A straight spray lance hangs below a drone in two places, and at each it needs a spacer above it that sets its height and forms the upper half of the grip. One design serves both places.

Datum is the lance's axis. The lance is 19.05 mm across and wears a rubber sleeve with a 1.3 mm wall, which should be squeezed by about a quarter. At one place it bears on a flat plate above, at the other on the ends of two 9.5 mm posts. Both lie 23.24 mm from the axis and have M4 threads 14 mm either side. A lower half meets this part at the height of the axis, and two M4 x 35 screws pass up through both; the lower half takes 7.4 mm of their length.

The overhanging lance loads a grip with about 20 N, up or down, so allow 60 N for rough flying. Thrust along the lance is taken elsewhere. Spray reaches every surface. Batch planning: 1,200 a year.

Height matters most here, since both grips must hold the lance in one line. A solid block of 6061-T6 sets it directly: 23.24 mm from the split face to the mounting face. The section is the same throughout, so it is milled round its outline, drilled and left bare.

The half bore is 21 mm across. That leaves (21 - 19.05) / 2 = 0.98 mm for the 1.3 mm rubber, a squeeze of a quarter, and the metal halves close face to face before the rubber is crushed.

The block is 37 mm wide, which leaves 2.25 mm outside each 4.5 mm screw hole; 1.25 mm remains between hole and bore. At 16 mm long it presses on the rubber with only 60 / (16 × 19) = 0.2 MPa. The screws have 35 - 7.4 - 23.24 = 4.4 mm left for the thread above, just over one diameter.

The model, in build123d:

```python
"""Clamp saddle. The lance's axis is the z axis here, and y points up to the mounting face.
BELLY_Z, CARRIER_Z and LANCE_Z are heights above the ground on which the drone stands."""

import math
from build123d import *

ADD, CUT = Mode.ADD, Mode.SUBTRACT
SIDES = (1, -1)  # left, right
DRAFT = math.tan(math.radians(0.75))
PLATE_T = 4.76
BELLY_Z = 263
LANCE_Z = 235
CLAMP_L = 16
CLAMP_W = 37
CLAMP_BORE = 21
CLAMP_Y = 14
CARRIER_Z = BELLY_Z - PLATE_T
HERE = Location()


def pegs(places, d, z0, z1, mode=ADD, draft=DRAFT, at=HERE):
    """Round bosses or holes, d across at z0 and narrowing toward z1."""
    h, base = abs(z1 - z0), Plane(origin=(0, 0, z0), x_dir=(0.8, 0.6, 0), z_dir=(0, 0, z1 - z0))
    peg = Solid.make_cone(d / 2, d / 2 - draft * h, h, base) if draft else Solid.make_cylinder(d / 2, h, base)
    add([at * Pos(*p) * peg for p in places], mode=mode)


def holes(places, d, z0, z1, at=HERE):
    pegs(places, d, z0, z1, CUT, 0, at)


SADDLE_H = CARRIER_Z - LANCE_Z
height = SADDLE_H
band = 0

with BuildPart() as half:
    with BuildSketch() as section:
        Rectangle(CLAMP_W, height, align=(Align.CENTER, Align.MIN))
        fillet(section.vertices().group_by(Axis.Y)[-1], 1)
        if band:
            Circle(CLAMP_BORE / 2 + band)
            fillet(section.vertices().filter_by(lambda v: abs(v.Y - height) < 0.01 and abs(v.X) < CLAMP_Y), 2.5)
        Circle(CLAMP_BORE / 2, mode=CUT)
        split(bisect_by=Plane.XZ, keep=Keep.BOTTOM)
    extrude(amount=CLAMP_L / 2, both=True)
    holes([(s * CLAMP_Y, 0) for s in SIDES], 4.5, 0, 30, Rot(-90, 0, 0))

result = half.part
```
